- One sheet of the stator core in a two-phase hybrid stepper motor; the stack is 21 mm long.
- Rotor: 50 teeth, 25.88 mm across, gaps 1 mm wide. The air gap is 0.06 mm.
- End brackets: centred in the stator's bore by spigots of 25.99 mm; their outline is 42 mm square with 4 mm corner chamfers.
- Four M3 screws pass through on a 31 mm square.
- Windings: 0.3 mm wire, laid in from the bore, in slots lined with 0.2 mm film. They must stay inside an octagon 38 mm across flats.
- Field: up to 3,000 Hz at top speed.
- 210,000 a year.

Fifty rotor teeth have a pitch of 7.2°. Eight poles stand 45° apart, which is 6.25 pitches, so each pole is a quarter pitch off its neighbour. That is what two phases need. Each pole has six teeth, with gaps 1 mm wide and 0.5 deep to match the rotor's.

The poles are 4 mm wide. Their flux splits in two behind them, so the yoke needs 2 mm. With the slots' backs at 18.5 mm it has 2.5 at the middle of each side, and the windings stay inside their octagon. The slot mouths are 1.3 mm wide, to let the wire in.

Eddy currents at 3,000 Hz call for thin sheet: 0.5 mm electrical steel, 42 to the stack. At 210,000 a year a progressive die is the obvious tool. The sheets are bonded and the 26 mm bore honed as one, because punched edges alone wouldn't hold a 0.06 mm gap.

The model, in FreeCAD:

```python
"""Stator lamination."""

import FreeCAD as App
import Part
from FreeCAD import Vector
from math import cos, radians, sin

CLEAR = {2: 2.3, 2.5: 2.8, 3: 3.4, 6: 6.6}
MOTOR = 42
MOTOR_CHAMFER = 4
TIE_SQUARE = 31
SHEET = 0.5
STATOR_BORE = 26
POLES = 8
POLE_TEETH = 6
POLE_WIDTH = 4
SHOE_BACK = 14.3
YOKE_FLAT = 18.5
ROTOR_TEETH, TOOTH_GAP, TOOTH_DEPTH, SLOT_MOUTH = 50, 1, 0.5, 1.3


def polar(r, angle, about=(0, 0)):
    return about[0] + r * cos(radians(angle)), about[1] + r * sin(radians(angle))


def square_of(side):
    return [(x * side / 2, y * side / 2) for x, y in ((1, 1), (-1, -1), (-1, 1), (1, -1))]


TIES = square_of(TIE_SQUARE)


def prism(corners):
    points = [Vector(x, y, 0) for x, y in corners]
    return Part.Face(Part.makePolygon(points + points[:1])).extrude(Vector(0, 0, SHEET))


def turned(shape, angle):
    return shape.rotated(Vector(0, 0, 0), Vector(0, 0, 1), angle)


def motor_outline():
    """The motor's chamfered square."""
    a, b = MOTOR / 2, MOTOR / 2 - MOTOR_CHAMFER
    return prism([(a, -b), (a, b), (b, a), (-b, a), (-a, b), (-a, -b), (-b, -a), (b, -a)])


def slot_corners():
    """Corners of the winding slot that lies on +x between two poles."""
    a = 180 / POLES
    side, inner, outer = POLE_WIDTH / 2, SHOE_BACK, YOKE_FLAT
    half = [(inner / cos(radians(a)), 0), polar(side, 90 - a, polar(inner, -a)), polar(side, 90 - a, polar(outer, -a)), (outer / cos(radians(a)), 0)]
    return half + [(x, -y) for x, y in half[2:0:-1]]


def stator_bore():
    """The bore with the gaps between the poles' teeth, and the mouths of the slots."""
    pitch = 360 / ROTOR_TEETH
    gap = Part.makeBox(2 * TOOTH_DEPTH, TOOTH_GAP, SHEET, Vector(STATOR_BORE / 2 - TOOTH_DEPTH, -TOOTH_GAP / 2, 0))
    mouth = Part.makeBox(POLE_WIDTH, SLOT_MOUTH, SHEET, Vector(SHOE_BACK - POLE_WIDTH / 2, -SLOT_MOUTH / 2, 0))
    cuts = []
    for i in range(POLES):
        pole = i * 360 / POLES
        for j in range(POLE_TEETH - 1):
            cuts.append(turned(gap, pole + (j - (POLE_TEETH - 2) / 2) * pitch))
        cuts.append(turned(mouth, pole + 180 / POLES))
    return Part.makeCylinder(STATOR_BORE / 2, SHEET).multiFuse(cuts).removeSplitter()


slot = prism(slot_corners())
slots = [turned(slot, (i + 0.5) * 360 / POLES) for i in range(POLES)]
ties = [Part.makeCylinder(CLEAR[3] / 2, SHEET, Vector(x, y, 0)) for x, y in TIES]

part = motor_outline().cut(stator_bore())
part = part.cut(slots + ties)

result = part.removeSplitter()
Part.show(result)
```
